A drone's rotor hangs beneath the end of a hollow arm, which is closed from below by a separate lower half. Design the upper half. Datum: the rotor axis at the propeller's plane.

- Root: a spigot, 46.1 mm deep, 40.7 mm wide and 26 mm long, starts 327.5 mm inboard and 17.5 mm up, and rises outwards at 51°. It has an M3 thread on top, 15 mm along.
- Lower half: 0.8 mm thick. The joint follows the arm's widest line, about 43 mm across, is 73 mm up at 227 mm inboard, and ends round a 109 mm pod at 64 mm. Leave 0.1 mm on this side for joining.
- Ribs: two, 1 mm thick, stand across the arm's bend, 284 and 259 mm inboard, and are welded to both halves.
- Motor: four screw heads, 62 mm up on a 30 mm circle and at 45° to the arm, are driven from above. It draws at least 1,000 mm² of air from above.
- Load: 56 N upwards at the rotor axis, with vibration at 75 Hz in hover and 107 Hz at full thrust.
- Four per aircraft, 240 a year.

At the spigot's end, 311 mm from the rotor, the moment is 17.4 N m. With both halves joined, the section modulus is about 1,450 mm³ at 0.8 mm thickness, so the stress is only 12 MPa. Thin 5052-H32 is strong enough, and it forms and welds well. Against vibration it needs the two ribs, which keep the bend from flattening: the arm's first modes are then 86 and 97 Hz, over the 75 Hz of hover. On its way to full thrust the rotor runs through both, so the shake there must be measured on the first arm before long climbs are flown. One press tool makes all 240, because the four arms are alike.

The section has six sides with soft edges. Its flanks lean in by about 19° from the joint, which helps the sheet draw and leave the tool. The shell climbs steeply from the root, bends level and runs into the pod with 6 mm blends.

Ten 12 mm holes on a 60 mm circle let air in. Four 9 mm holes above the motor's screws pass a driver, and add to the air: 1,385 mm² in all. A 3.4 mm hole at the root takes the spigot's screw. The rim stands 0.1 mm back from the joint line, as its half of the weld gap.

The model, in CadQuery:

```python
"""Upper arm shell. x runs outwards from the aircraft's centre, z up from the propeller's plane; the rotor axis is at x = REACH."""

import math
import cadquery as cq

REACH = 1067 / 2
ARM_ANGLES = (-45, 45, 135, 225)  # here, the angles of the motor's four screws
M3_CLEAR = 3.4
ARM_WALL, ARM_DEPTH, ARM_HALF, ARM_BLEND, WELD_GAP = 0.8, 48, 22, 6, 0.2
ROOT_X, ROOT_Z, CLIMB, CRANK_L = 206, 17.5, 51, 40
GLUE_GAP = 0.15
SPIGOT_SCREW = 15
ARM_ROWS = [(230, 81, 258, 40, 22, 0), (247, 94, 268, 45, 22, 0), (270, 98, 283, 48, 22, 0), (305, 97, 307, 49, 22, 0),
            (360, 94, 360, 46, 22, 0), (420, 90, 420, 43, 22, 0), (468, 87, 468, 41, 25, 0), (498, 85, 498, 43, 35, 13)]
POD_R, POD_LIP_R, POD_TOP_R = 55, 47, 46
POD_Z, POD_CREASE, POD_TOP, POD_SEAM = 27, 65, 88, 64
ROOF_VENT_R, ROOF_VENT_D, ROOF_VENTS, DRIVER_HOLE = 30, 12, 10, 9  # the rotor draws air down through roof and motor
MOTOR_PCD = 30
climb = math.radians(CLIMB)
ROOT = cq.Plane(origin=(ROOT_X, 0, ROOT_Z), xDir=(math.sin(climb), 0, -math.cos(climb)),
                normal=(math.cos(climb), 0, math.sin(climb)))  # z runs up the crank


def spot(x, z):
    """World (x, z) of a point in the root's frame."""
    return ROOT.toWorldCoords((x, 0, z)).toTuple()[::2]


def outline(work, corners, inset=0):
    """A closed wire through corners (x, y) or (x, y, radius), drawn smaller by inset all round."""
    points = [cq.Vector(c[0], c[1], 0) for c in corners]
    hand = math.copysign(1, sum(a.cross(b).z for a, b in zip(points, points[1:] + points[:1])))
    runs = []
    for k, corner in enumerate(corners):
        a, b = (points[k] - points[k - 1]).normalized(), (points[(k + 1) % len(points)] - points[k]).normalized()
        turn = math.atan2(a.cross(b).z, a.dot(b))
        p = points[k] + cq.Vector(-a.y - b.y, a.x + b.x, 0) * (hand * inset / (1 + a.dot(b)))
        if len(corner) == 2:
            runs.append([p])
            continue
        r = max(corner[2] - inset * math.copysign(1, turn * hand), 1)
        leg = r * math.tan(abs(turn) / 2)
        runs.append([p - a * leg, p + (b - a).normalized() * (math.hypot(r, leg) - r), p + b * leg])
    work = work.moveTo(runs[0][0].x, runs[0][0].y)
    for k, run in enumerate(runs):
        if k > 0:
            work = work.lineTo(run[0].x, run[0].y)
        if len(run) == 3:
            work = work.threePointArc((run[1].x, run[1].y), (run[2].x, run[2].y))
    return work.close()


def eased(rows, count):
    """Rows at even steps, on curves that pass through the given ones without overshoot."""
    steps = [math.dist(a, b) for a, b in zip(rows, rows[1:])]
    starts = [sum(steps[:k]) for k in range(len(steps) + 1)]
    rates = [[(v - u) / h for u, v in zip(a, b)] for a, b, h in zip(rows, rows[1:], steps)]
    slopes = [rates[0], *([2 * p * q / (p + q) if p * q > 0 else 0 for p, q in zip(a, b)] for a, b in zip(rates, rates[1:])), rates[-1]]
    out = []
    for i in range(count):
        s = starts[-1] * i / (count - 1)
        k = max(j for j in range(len(steps)) if starts[j] <= s)
        t, h = (s - starts[k]) / steps[k], steps[k]
        out.append([(1 + 2 * t) * (1 - t) ** 2 * a + t * (1 - t) ** 2 * h * p + t * t * (3 - 2 * t) * b + t * t * (t - 1) * h * q
                    for a, b, p, q in zip(rows[k], rows[k + 1], slopes[k], slopes[k + 1])])
    return out


def arm_section(work, depth=ARM_DEPTH, half=ARM_HALF, inset=0, flare=0, corner=8):
    """Six sides with soft edges and a crease along each flank."""
    flat = 0.62 * half
    return outline(work, [(depth / 2 + flare, -flat, corner), (depth / 2 + flare, flat, corner), (0, half, 12),
                          (-depth / 2, flat, corner), (-depth / 2, -flat, corner), (0, -half, 12)], inset)


def arm_rows():
    """The arm beyond the straight length that takes the spigot."""
    return eased([(*spot(-ARM_DEPTH / 2, CRANK_L), *spot(ARM_DEPTH / 2, CRANK_L), ARM_HALF, 0)] + ARM_ROWS, 22)


def arm_station(x1, z1, x0, z0, half, flare, inset=0):
    """Section at one row, on its plane."""
    down = cq.Vector(x0 - x1, 0, z0 - z1)
    plane = cq.Plane(((x0 + x1) / 2, 0, (z0 + z1) / 2), down, down.cross(cq.Vector(0, 1, 0)))
    return arm_section(cq.Workplane(plane), down.Length, half, inset, flare)


def arm_form(inset=0, past=0):
    """Arm and pod, blended, less inset all round; the root runs on by past."""
    root = arm_section(cq.Workplane(ROOT).workplane(offset=-past), inset=inset).extrude(CRANK_L + past)
    arm = cq.Solid.makeLoft([arm_station(*row, inset).val() for row in arm_rows()])
    pod = outline(
        cq.Workplane("XZ", origin=(REACH, 0, 0)),
        [(-inset, POD_Z), (POD_LIP_R, POD_Z, 3.2), (POD_R, POD_CREASE, 10), (POD_TOP_R, POD_TOP, 7), (-inset, POD_TOP)],
        inset,
    ).revolve(360, (0, 0, 0), (0, 1, 0))
    return (
        root.union(cq.Workplane(obj=arm))
        .union(pod)
        .edges()
        .filter(lambda e: e.geomType() == "BSPLINE" and e.BoundingBox().xmin > REACH - 2 * POD_R)
        .fillet(ARM_BLEND + inset)
    )


def above_seam():
    """All that lies above the crease along which the two shells meet."""
    middle = [((x0 + x1) / 2, (z0 + z1) / 2) for x1, z1, x0, z0, *_ in arm_rows() if x0 < REACH - POD_R - 20] + [(REACH - POD_R - 8, POD_SEAM)]
    back = spot(0, -100)
    return (
        cq.Workplane("XZ")
        .spline(middle)
        .lineTo(REACH + 150, POD_SEAM)
        .lineTo(REACH + 150, 250)
        .lineTo(back[0], 250)
        .lineTo(*back)
        .close()
        .extrude(150, both=True)
    )


lift = WELD_GAP / 2
shell = (
    arm_form(0, -GLUE_GAP)
    .cut(arm_form(ARM_WALL, 1))
    .intersect(above_seam().translate((-lift * math.tan(climb / 2), 0, lift)))
)

spigot_hole = (
    cq.Workplane(cq.Plane(ROOT.toWorldCoords((0, 0, SPIGOT_SCREW)), ROOT.yDir, ROOT.xDir))
    .circle(M3_CLEAR / 2)
    .extrude(ARM_DEPTH / 2 + 1, both=True)
)

# the vents, and the holes through which the motor's screws go in
roof = cq.Workplane("XY", origin=(REACH, 0, POD_TOP))
vents = roof.polarArray(ROOF_VENT_R, 0, 360, ROOF_VENTS).circle(ROOF_VENT_D / 2).extrude(-ARM_WALL)
driver_holes = (
    cq.Workplane("XY", origin=(REACH, 0, POD_TOP))
    .polarArray(MOTOR_PCD / 2, ARM_ANGLES[0], 360, len(ARM_ANGLES))
    .circle(DRIVER_HOLE / 2)
    .extrude(-ARM_WALL)
)

result = shell.cut(spigot_hole).cut(vents).cut(driver_holes)
```
